- Backs up the crank grip's pin on a hose reel's thin flange.
- Datum: the reel's axis; the pin stands at 177 mm radius.
- Flange: 2 mm steel sheet, flat only between 167 and 185 mm radius. It has an 8.5 mm hole for the pin and a 5.5 mm hole 6 degrees to each side.
- Pin: 10 mm shoulder bearing on this plate, then an M8 thread 13 mm long that must pass plate and flange and fill a 6.8 mm nut.
- Load: up to 200 N along the direction of turning if the hose snags, as far as 76 mm out from the plate.
- Outdoors; users' hands pass close to it.
- One per reel, 200 reels a year.

The snag load tips the pin with 200 × 76 = 15 N m, and a 10 mm shoulder on 2 mm sheet would soon bend its seat. The plate spreads that moment to two M5 screws 37 mm apart, in the direction in which the pin tips. The pulled one then takes about 410 N.

The thread sets the thickness: 13 − 2 − 6.8 leaves 4.2 mm at most, and 3 mm mild steel fits.

The flat ring is narrow, so the plate is a curved slot shape that follows the 177 mm radius. At 15 mm wide it lies between 169.5 and 184.5 mm and touches neither bend. Its round ends leave no corners for hands to catch.

The holes are 8.2 mm for the pin, closer than the flange's, and 5.5 mm for the screws. It is laser cut, tumbled to take off the sharp edges, and powder coated.

CAD program (FreeCAD, mm):

```python
"""Grip plate."""

from math import cos, radians, sin
import FreeCAD as App
import Part
from FreeCAD import Vector

SHEET_T = 3
GRIP_R = 177
GRIP_ANGLE = 26
GRIP_SPREAD = 6
GRIP_WIDTH = 15


def polar(r, angle):
    return Vector(r * cos(radians(angle)), r * sin(radians(angle)), 0)


GRIP_PLACES = [polar(GRIP_R, GRIP_ANGLE + a) for a in (-GRIP_SPREAD, 0, GRIP_SPREAD)]

r_in = GRIP_R - GRIP_WIDTH / 2
r_out = GRIP_R + GRIP_WIDTH / 2
start = GRIP_ANGLE - GRIP_SPREAD
end = GRIP_ANGLE + GRIP_SPREAD

# curved slot with round ends
start_tip = GRIP_PLACES[0] + polar(GRIP_WIDTH / 2, start - 90)
end_tip = GRIP_PLACES[2] + polar(GRIP_WIDTH / 2, end + 90)
outline = Part.Wire([
    Part.Arc(polar(r_in, start), polar(r_in, GRIP_ANGLE), polar(r_in, end)).toShape(),
    Part.Arc(polar(r_in, end), end_tip, polar(r_out, end)).toShape(),
    Part.Arc(polar(r_out, end), polar(r_out, GRIP_ANGLE), polar(r_out, start)).toShape(),
    Part.Arc(polar(r_out, start), start_tip, polar(r_in, start)).toShape(),
])
plate = Part.Face(outline).extrude(Vector(0, 0, SHEET_T))

# holes
for place, diameter in zip(GRIP_PLACES, (5.5, 8.2, 5.5)):
    plate = plate.cut(Part.makeCylinder(diameter / 2, SHEET_T, place))

result = plate
Part.show(result)
```
